At the end of each arm of a toy quadcopter this cover closes the pod over a gear drive and carries the propeller's guard. From the rotor's axis, with x outward and heights from the lower shell's flat rim, it meets a rim with a 13.3 mm radius at the end and a 16 mm wide neck at x -22, and the upper shell at a seam at x -31.2, under which 6.1 mm of height is free and a 3.2 mm screw boss stands at x -36. It clamps the drive's ears at height 0, where 1.4 mm screws come up at (-11.8, ±7.3), and its nose at x 11; it clears a 7 mm motor at x -11.2, 13.1 mm high, wired at its top and giving off 0.6 W, and a 5.8 mm bearing tower on the axis, and stays under the propeller's blades, which come down to about 17.3 mm over the motor. The guard needs flat pads at height 6.2 on an 11 mm radius, a screw at 0° and, at ±65°, pegs that taper from 2.39 mm at the root to 2.3 mm near the tip, and may pass on 8 N from a bump; 800,000 a year.

The cover is moulded in ABS with a 0.92 mm wall, and draws straight up and down.

- **Tongue.** A tongue 7.6 mm wide and 1.3 mm thick runs under the upper shell. The shell's boss passes through its eye, so the arm stays a closed section across the seam.
- **Motor cap.** It rises to 15.8 mm, 1.5 mm under the blades. The side toward the rotor is cut away above a hoop that ends at 11.5 mm, so the propeller's wash falls in round the can. Two ribs end 0.2 mm above the motor and keep it from lifting out of mesh.
- **Window.** An 8.2 mm wide opening passes the bearing tower.
- **Guard pads.** Three 4 mm pillars run down from the pads. They widen downward outside the cover, but below the roof they narrow, to 3.9 mm at height 0. If they widened all the way down, their feet would be up to 0.05 mm a side wider than their roots and lock on the mould's core. The middle one takes the guard's screw and also presses the drive's nose down. The peg holes taper with the pegs and are 0.045 mm under them, for a push fit.
- **Screw bosses.** Those over the ears run into the side wall, which stiffens them.
- **Fairing.** A hollow bulge behind the cap leads the motor's wires into the arm.

CAD program (CadQuery, mm):

```python
"""Pod cover."""

import math
import cadquery as cq

ROTOR_U = 110.5
WALL = 0.92
DRAFT = 0.6
SLIP = 0.2
REACH = 14  # bosses, ribs and cuts run this far from the parting, out past the skin
RIM = ((23.3, 23.3), (30, 18.3), (38, 15.5), (48, 13.9), (62, 11.9), (79, 9.3), (88.5, 8), (97, 10.8), (104, 12.8), (ROTOR_U, 13.3))
TOP = ((17.9, 17.9, 11, 0.62, 16), (26.3, 11.7, 11, 0.62, 16), (36.6, 8.5, 10.3, 0.66, 14), (47.5, 6.7, 9.5, 0.74, 11), (62, 4.4, 8.4, 0.86, 6),
       (79, 2.2, 7.1, 0.97, 3), (88.5, 2, 6.5, 0.97, 3), (97, 3.5, 6.4, 0.97, 3), (104, 5, 6.4, 0.97, 3), (ROTOR_U, 5.5, 6.4, 0.97, 3))
POD_TOP = TOP[-1][2]
SEAM_U, SEAM_GAP = 79.3, 0.2
SCREW_LONG = 6
PILOT_D = 1.1
BOSS_D = 3.2
TIP_ROOM = 0.7  # under a screw's point
SHELL_SCREWS_U = (42, 74.5)
POD_SCREW = (-11.8, 7.3)
POD_SEAT = -2.9
TONGUE_W = 7.6
TONGUE_T = 1.3
TONGUE_TOP = 5.85
TONGUE_LAP = 3.5
MODULE = 0.35
PINION_TEETH = 9
GEAR_TEETH = 55
MOTOR_X = -MODULE * (PINION_TEETH + GEAR_TEETH) / 2
MOTOR_D = 7
MOTOR_L = 20
MOTOR_Z = -6.9
CAP_R, CAP_TOP, CAP_CUT_X, CAP_TAPER, CAP_SLIT_ANGLE = 6.25, 15.8, -9.3, 2, 130
HOOP_R, HOOP_TOP, WINDOW_W, WINDOW_END = (4.5, 5.4), 11.5, 8.2, 10
FAIRING_AT, FAIRING_SIZE = (-16.1, 0, 5.3), (10.6, 3.0, 5.2)
GUARD_PCR = 11
GUARD_PEG_ANGLE = 65
GUARD_PAD_Z = 6.2
GUARD_PAD_D = 4
GUARD_PEG_D, GUARD_PEG_L, GUARD_PEG_PRESS = 2.3, 5.2, 0.06


def polar(radius, angle):
    return radius * math.cos(math.radians(angle)), radius * math.sin(math.radians(angle))


def both(x, y):
    return (x, y), (x, -y)


def corners(x, y):
    return (x, y), (-x, y), (-x, -y), (x, -y)


def peg(d, start, end, draft=DRAFT):
    """A boss or core pin along z: d across at start, growing toward end by its draft."""
    length = abs(end - start)
    return cq.Workplane(obj=cq.Solid.makeCone(
        d / 2, d / 2 + length * math.tan(math.radians(draft)), length,
        cq.Vector(0, 0, start), cq.Vector(0, 0, math.copysign(1, end - start))))


def rod(d, start, end):
    return cq.Workplane("XY", origin=(0, 0, start)).circle(d / 2).extrude(end - start)


def block(x0, x1, y0, y1, z0, z1):
    return cq.Workplane("XY", origin=(x0, y0, z0)).box(x1 - x0, y1 - y0, z1 - z0, centered=False)


def rib(length, width, start, end, draft=DRAFT):
    """A rib along z: length by width at start, growing toward end by its draft."""
    grow = 2 * abs(end - start) * math.tan(math.radians(draft))
    return (
        cq.Workplane("XY", origin=(0, 0, start))
        .rect(length, width)
        .workplane(offset=end - start)
        .rect(length + grow, width + grow)
        .loft(ruled=True)
    )


def bar(length, width, start, end, draft=DRAFT):
    """The same with round ends."""
    return cq.Workplane("XY", origin=(0, 0, start)).slot2D(length, width).extrude(end - start, taper=-draft)


def pilot(mouth, floor, d=PILOT_D):
    """The cored hole of a thread-forming screw, d across halfway down, with its lead-in."""
    way, narrow = math.copysign(1, floor - mouth), d - abs(floor - mouth) * math.tan(math.radians(DRAFT))
    return peg(narrow, floor, mouth - way).union(peg(d - 0.1, mouth + 0.3 * way, mouth - 0.05 * way, 45))


STATIONS = [sum(math.dist(a, b) for a, b in zip(RIM[:k], RIM[1:k + 1])) for k in range(len(RIM))]


def headings(points):
    """Tangents of a rail from the waist to the rotor's axis; its height never overshoots a row."""
    steps = [b - a for a, b in zip(STATIONS, STATIONS[1:])]
    rates = [(b - a) / h for a, b, h in zip(points, points[1:], steps)]
    inner = []
    for p, q, g, h in zip(rates, rates[1:], steps, steps[1:]):
        mean = (p * h + q * g) / (g + h)
        inner.append(cq.Vector(mean.x, mean.y, 2 * p.z * q.z / (p.z + q.z) if p.z * q.z > 1e-9 else 0))
    return [cq.Vector(1, -1, 0).normalized() * rates[0].Length, *inner, cq.Vector(rates[-1].Length, 0, 0)]


def rails(rows, inset):
    """Five curves along one flank of an arm, from rim to crease, lying inset under the skin."""
    curves = []
    for t in (0, 0.25, 0.5, 0.75, 1):
        points, ups = [], []
        for rim, (u, v, height, knee, lean) in zip(RIM, rows):
            foot, crease = cq.Vector(*rim), cq.Vector(u, v, height)
            outward = (cq.Vector(u, v) - foot).normalized() * math.tan(math.radians(lean))
            turn = foot + (outward + cq.Vector(0, 0, 1)) * (knee * height)
            points.append(foot * (1 - t) ** 2 + turn * (2 * t * (1 - t)) + crease * (t * t))
            ups.append((turn - foot) * (1 - t) + (crease - turn) * t)
        inward = []
        for along, up in zip(headings(points), ups):
            normal = along.cross(up).normalized()
            other = cq.Vector(along.z, 0, -along.x).normalized()
            if t == 0:
                inward.append(cq.Vector(normal.x, normal.y) / (1 - normal.z ** 2))
            elif t == 1:
                inward.append((normal + other) / (1 + normal.dot(other)))
            else:
                inward.append(normal)
        points = [p + n * inset for p, n in zip(points, inward)]
        curves.append(cq.Edge.makeSpline(points, tangents=headings(points), parameters=STATIONS, scale=False))
    return curves


def round_end(p):
    return cq.Edge.makeThreePointArc(p, cq.Vector(ROTOR_U + p.y, 0, p.z), cq.Vector(p.x, -p.y, p.z))


def round_about(shapes):
    return [s.rotate(cq.Vector(0, 0, 0), cq.Vector(0, 0, 1), a) for a in (0, 90, 180, 270) for s in shapes]


def pod_nose(edge):
    """The round end of a pod: the flank's last edge, turned half about the rotor's axis."""
    low, high = sorted((edge.startPoint(), edge.endPoint()), key=lambda p: p.z)
    foot, head = cq.Vector(ROTOR_U, 0, low.z), cq.Vector(ROTOR_U, 0, high.z)
    profile = cq.Wire.assembleEdges([
        edge,
        cq.Edge.makeLine(high, head),
        cq.Edge.makeLine(head, foot),
        cq.Edge.makeLine(foot, low),
    ])
    half = cq.Solid.revolve(profile, [], 180, cq.Vector(ROTOR_U, 0, 0), cq.Vector(ROTOR_U, 0, -1))
    return next(f for f in half.Faces() if f.geomType() != "PLANE")


def hull(rows, inset):
    """Half of the X-shaped body, above z = 0, with its arms along x and y: lofted flanks, decks between the creases, round pods."""
    curves = rails(rows, inset)
    loft = cq.Solid.makeLoft([cq.Wire.assembleEdges([c]) for c in curves])
    flank = max(loft.Faces(), key=lambda f: len(f.Edges()))
    crease, corner, pod = curves[-1], curves[-1].startPoint(), curves[-1].endPoint()
    nose = pod_nose(max(flank.Edges(), key=lambda e: e.Center().x))
    pod_line = cq.Edge.makeLine(cq.Vector(pod.x, -pod.y, pod.z), pod)
    arm = [
        flank,
        flank.mirror("XZ"),
        cq.Face.makeRuledSurface(crease, crease.mirror("XZ")),
        nose,
        cq.Face.makeFromWires(cq.Wire.assembleEdges([round_end(pod), pod_line])),
    ]
    rim = [curves[0], curves[0].mirror("XZ"), round_end(curves[0].endPoint())]
    middle = cq.Face.makeFromWires(
        cq.Wire.makePolygon([cq.Vector(x, y, corner.z) for x, y in corners(corner.x, corner.x)], close=True))
    bottom = cq.Face.makeFromWires(cq.Wire.assembleEdges(round_about(rim)))
    return cq.Solid.makeSolid(cq.Shell.makeShell([*round_about(arm), middle, bottom])).fix()


GUARD_PEGS = [polar(GUARD_PCR, s * GUARD_PEG_ANGLE) for s in (1, -1)]


def beyond_seam():
    """All that lies outside an arm's seam, about the rotor's axis."""
    return rib(60, 60, 20, -1, 1).translate((SEAM_U + SEAM_GAP / 2 + 0.35 + 30 - ROTOR_U, 0, 0))


def cap_front():
    """The cut that opens the motor cap toward the rotor."""
    return rib(20, 30, POD_TOP - 4, CAP_TOP + 2, 2).translate((CAP_CUT_X + 10.4, 0, 0))


def cover_skin(inset):
    """The pod cover's outside, or the surface that lies inset under it: hull, motor cap and wire fairing."""
    long, wide, high = (size - inset for size in FAIRING_SIZE)
    height = CAP_TOP - POD_TOP + 2.5 - inset
    cap = cq.Workplane(obj=cq.Solid.makeCone(
        CAP_R - inset, CAP_R - inset - height * math.tan(math.radians(CAP_TAPER)), height,
        cq.Vector(MOTOR_X, 0, POD_TOP - 2.5), cq.Vector(0, 0, 1)))
    if not inset:
        cap = cap.faces(">Z").edges().fillet(0.6)
    cap = cap.cut(cap_front())

    sections = []
    for share in (-0.97, -0.88, -0.72, -0.5, -0.25, 0, 0.2):
        full = math.sqrt(1 - share ** 2)
        sections.append(cq.Wire.makeEllipse(
            (high + inset) * full, wide * full,
            cq.Vector(FAIRING_AT[0] + share * long, 0, FAIRING_AT[2] - inset),
            cq.Vector(1, 0, 0), cq.Vector(0, 0, -1)))
    fairing = cq.Workplane(obj=cq.Solid.makeLoft(sections))

    return (
        cq.Workplane(obj=hull(TOP, inset))
        .translate((-ROTOR_U, 0, 0))
        .intersect(beyond_seam())
        .union(cap)
        .union(fairing)
    )


def cover_openings():
    """The window round the rotor's tower and two cooling slits at the cap's foot."""
    window = (
        rib(WINDOW_END - MOTOR_X, WINDOW_W, 2, 10)
        .translate(((MOTOR_X + WINDOW_END) / 2, 0, 0))
        .cut(peg(2 * HOOP_R[1] + 0.1, 10, 2).translate((MOTOR_X, 0, 0)))
        .cut(peg(GUARD_PAD_D + 0.1, 10, 2).translate((GUARD_PCR, 0, 0)))
    )
    slits = [
        bar(2.8, 1, 3.5, CAP_TOP)
        .rotate((0, 0, 0), (0, 0, 1), 90)
        .translate((CAP_R + 0.3, 0, 0))
        .rotate((0, 0, 0), (0, 0, 1), s * CAP_SLIT_ANGLE)
        .translate((MOTOR_X, 0, 0))
        for s in (1, -1)
    ]
    return [window, *slits]


EYE_X, SEAM_X = SHELL_SCREWS_U[1] - ROTOR_U, SEAM_U - ROTOR_U

# it runs under the upper shell, whose boss passes through its eye, so that the arm is a closed section across the seam
tongue = (
    cq.Workplane("XY", origin=(0, 0, TONGUE_TOP))
    .moveTo(EYE_X, TONGUE_W / 2)
    .threePointArc((EYE_X - TONGUE_W / 2, 0), (EYE_X, -TONGUE_W / 2))
    .lineTo(SEAM_X + TONGUE_LAP, -TONGUE_W / 2)
    .lineTo(SEAM_X + TONGUE_LAP, TONGUE_W / 2)
    .close()
    .extrude(-TONGUE_T)
)
eye = rod(BOSS_D + SLIP, 0, TONGUE_TOP).union(peg(BOSS_D + SLIP, TONGUE_TOP - 0.3, TONGUE_TOP + 0.05, 40))
tongue = tongue.cut(eye.translate((EYE_X, 0, 0)))

room = cover_skin(WALL)
room = room.cut(block(SEAM_X - 1, SEAM_X + TONGUE_LAP, -TONGUE_W / 2, TONGUE_W / 2, TONGUE_TOP - TONGUE_T, REACH))
for x, y in both(*POD_SCREW):  # screw bosses, run into the wall
    boss = bar(BOSS_D + 0.6 * abs(y), BOSS_D, 0, 7).rotate((0, 0, 0), (0, 0, 1), 90)
    room = room.cut(boss.translate((x, y * 1.3, 0)))
for x, y in ((GUARD_PCR, 0), *GUARD_PEGS):  # pillars under the guard's pads narrow downward, off the core; the middle one also holds the carrier's nose down
    room = room.cut(peg(GUARD_PAD_D - 0.1, 0, GUARD_PAD_Z).translate((x, y, 0)))
for x, y in both(MOTOR_X, MOTOR_D / 3):  # two ribs keep the motor from lifting out of mesh
    room = room.cut(rib(2, WALL, MOTOR_Z + MOTOR_L + SLIP, CAP_TOP).translate((x, y, 0)))
# the cap's wall thickens where the hoop joins it
ring = (
    rod(2 * CAP_R, POD_TOP - WALL + 0.1, CAP_TOP)
    .cut(peg(2 * HOOP_R[0] - 0.2, CAP_TOP, 3))
    .intersect(rib(2.2, 3 * CAP_R, 3, CAP_TOP).translate((CAP_CUT_X - MOTOR_X, 0, 0)))
)
room = room.cut(ring.translate((MOTOR_X, 0, 0)))

hoop = peg(2 * HOOP_R[1] - 0.1, HOOP_TOP, POD_TOP - WALL / 2).translate((MOTOR_X, 0, 0)).intersect(cap_front())

cover = cover_skin(0)
for x, y in ((GUARD_PCR, 0), *GUARD_PEGS):  # pads for the guard; they widen downward outside, and the room cuts them off inside
    cover = cover.union(peg(GUARD_PAD_D, GUARD_PAD_Z, 0).translate((x, y, 0)))
cover = (
    cover.cut(room)
    .union(hoop)
    .union(tongue)
    .cut(peg(2 * HOOP_R[0] - 0.2, HOOP_TOP + 0.1, 3).translate((MOTOR_X, 0, 0)))
)
for opening in cover_openings():
    cover = cover.cut(opening)
cover = cover.cut(pilot(GUARD_PAD_Z, 1).translate((GUARD_PCR, 0, 0)))
for x, y in GUARD_PEGS:
    socket = peg(GUARD_PEG_D - GUARD_PEG_PRESS, GUARD_PAD_Z - GUARD_PEG_L, GUARD_PAD_Z + 1).union(
        peg(GUARD_PEG_D - GUARD_PEG_PRESS, GUARD_PAD_Z - 0.25, GUARD_PAD_Z + 0.1, 45))
    cover = cover.cut(socket.translate((x, y, 0)))
for x, y in both(*POD_SCREW):
    cover = cover.cut(pilot(0, POD_SEAT + SCREW_LONG + TIP_ROOM).translate((x, y, 0)))

result = cover
```
